The toggle is the handle of one pole of a two-pole DC breaker. It turns a hand's push into the stroke of a wire link that closes the contacts.

Datum, mm: its 2 mm pivot pin, X along the pole, Y away from the rail, Z from the pole's middle. Angles run anticlockwise from X, switched off.

- The handle points to 140 degrees and swings to 50, through a housing slot 6.4 wide that stops it at both ends. The bore behind the slot is 10.8 in diameter and open towards the rail, where the crank swings; at the slot's 140-degree end its edge is cut back to radius 6.45.
- Housing bosses stand at Z 3.2 and -4.2.
- The link's 1.2 mm leg sits at radius 5.1, 262 degrees, from Z -4 to -1.
- The return spring's leg needs support from below at Y -2.8, X -2.5, Z 3.9.
- A 1.5 mm tie pin, a coiled spring pin 0.1 to 0.2 oversize before it is driven in, at radius 10.6 joins the handle to its neighbour, 18 away.

Allow for 40 N at the handle's tip. Fingers must not reach live parts. We need 600,000 a year.

A hand touches this part while its crank works among live metal, so it is an insulator throughout: PA6-GF30 V0, injection moulded in one piece.

The hub is 10.2 mm across in the 10.8 mm bore. It closes the slot from behind at every angle, with a 0.3 mm gap that grows to 1.35 mm at the slot's 140-degree end once the handle has left it. Neither lets a finger in. It is 7 mm wide between bosses 7.4 mm apart, and its 2.2 mm bore turns freely on the pin.

The stem is 6 mm wide to pass the 6.4 mm slot, and 3 mm thick. With 40 N at the tip, 9.1 mm beyond the hub's rim, it sees 40 x 9.1 / (6 x 3² / 6) = 40 MPa, which this material carries.

Outside the slot the grip widens to 17.4 mm, nearly the full 18 mm pitch, so the two handles read as one bar. Its 1.485 mm hole holds the tie pin.

The crank's eye has a 1.4 mm hole for the 1.2 mm link, with about 0.9 mm of wall round it. A 1.4 mm peg on the other side carries the spring's leg.

CAD program (FreeCAD, mm):

```python
"""Toggle."""

import FreeCAD as App
import Part
from FreeCAD import Vector
from math import cos, radians, sin, sqrt, tan


def turned(point, angle, origin=(0, 0)):
    """A corner turned about zero and then moved to origin."""
    x, y, *radius = point
    c, s = cos(radians(angle)), sin(radians(angle))
    return (origin[0] + x * c - y * s, origin[1] + x * s + y * c, *radius)


POLE = 18
DRAFT = 0.5
SIDE = POLE / 2
TOGGLE_OFF = 140
HUB_R, STEM_T, STEM_HALF, GRIP_HALF, TIE_R = 5.1, 3, 3, 8.7, 10.6
GRIP = [(8.9, -1.9, 0.3), (12.6, -1.9, 0.4), (14.2, 0, 0.4), (12.6, 1.9, 0.4), (8.9, 1.9, 0.3)]
PIN_D = 2
SMALL_PIN_D = 1.5
PLAY = 0.2
TIGHT = 0.015
LEVER_Z = (-4, -1)
CRANK_R = 5.1
CRANK_OFF = 262
LINK_D = 1.2
EYE_R = 1.6
TORSION_WIRE = 0.4
TORSION_R = 2.6
TORSION_Z = 3.9
TORSION_SEAT = TORSION_R + TORSION_WIRE / 2


def outline(corners, z, inset=0):
    """A convex outline at height z, moved inwards by inset; a corner's third number is its radius."""
    points = [Vector(corner[0], corner[1], z) for corner in corners]
    ends, arcs = [], []
    for i, corner in enumerate(corners):
        to_last = (points[i - 1] - points[i]).normalize()
        to_next = (points[(i + 1) % len(points)] - points[i]).normalize()
        inwards = (to_last + to_next).normalize()
        cosine = to_last.dot(inwards)
        sine = sqrt(1 - cosine ** 2)
        tip = points[i] + inwards * (inset / sine)
        if len(corner) == 3:
            radius = corner[2] - inset
            reach = radius * cosine / sine
            first, last = tip + to_last * reach, tip + to_next * reach
            middle = tip + inwards * (radius / sine - radius)
            arcs.append(Part.Arc(first, middle, last).toShape())
            ends.append((first, last))
        else:
            arcs.append(None)
            ends.append((tip, tip))
    edges = []
    for i, arc in enumerate(arcs):
        if arc:
            edges.append(arc)
        edges.append(Part.LineSegment(ends[i][1], ends[(i + 1) % len(ends)][0]).toShape())
    return Part.Wire(edges)


def prism(corners, end):
    """A solid from Z = 0 to Z = end, narrowing by DRAFT."""
    inset = abs(end) * tan(radians(DRAFT))
    return Part.makeLoft([outline(corners, 0), outline(corners, end, inset)], True, True)


def disc(radius, end, centre=(0, 0), seam=0):
    """A round solid from Z = 0 to Z = end, narrowing by DRAFT, with its seam at the given angle."""
    small = radius - abs(end) * tan(radians(DRAFT))
    if end > 0:
        cone = Part.makeCone(radius, small, end, Vector(*centre, 0))
    else:
        cone = Part.makeCone(small, radius, -end, Vector(*centre, end))
    return cone.rotated(Vector(*centre, 0), Vector(0, 0, 1), seam)


def cylinder(radius, start, end, centre=(0, 0)):
    return Part.makeCylinder(radius, end - start, Vector(*centre, start))


grip = [turned(corner, TOGGLE_OFF) for corner in GRIP]
stem = [
    turned(corner, TOGGLE_OFF)
    for corner in ((3, -STEM_T / 2), (10, -STEM_T / 2), (10, STEM_T / 2), (3, STEM_T / 2))
]
crank = turned((CRANK_R, 0), CRANK_OFF)

# the hub's seams lie inside the stem and the crank, so that its sides stay whole
bodies = []
for way, hub, seam in ((1, STEM_HALF, TOGGLE_OFF), (-1, LEVER_Z[0], CRANK_OFF)):
    bodies.append(disc(HUB_R, hub, seam=seam))
    bodies.append(prism(grip, way * GRIP_HALF))
    bodies.append(prism(stem, way * STEM_HALF))
bodies.append(disc(EYE_R, LEVER_Z[0], crank, CRANK_OFF - 180))  # the crank
bodies.append(cylinder(0.7, STEM_HALF, TORSION_Z + 0.9, (-2.5, -TORSION_SEAT - 0.7)))  # the spring's peg
toggle = bodies[0].multiFuse(bodies[1:]).removeSplitter()

toggle = toggle.cut(cylinder((PIN_D + PLAY) / 2, -SIDE, SIDE))
toggle = toggle.cut(cylinder((SMALL_PIN_D - TIGHT) / 2, -SIDE, SIDE, turned((TIE_R, 0), TOGGLE_OFF)))
toggle = toggle.cut(cylinder((LINK_D + PLAY) / 2, LEVER_Z[0], 0, crank))

result = toggle.removeSplitter()
Part.show(result)
```
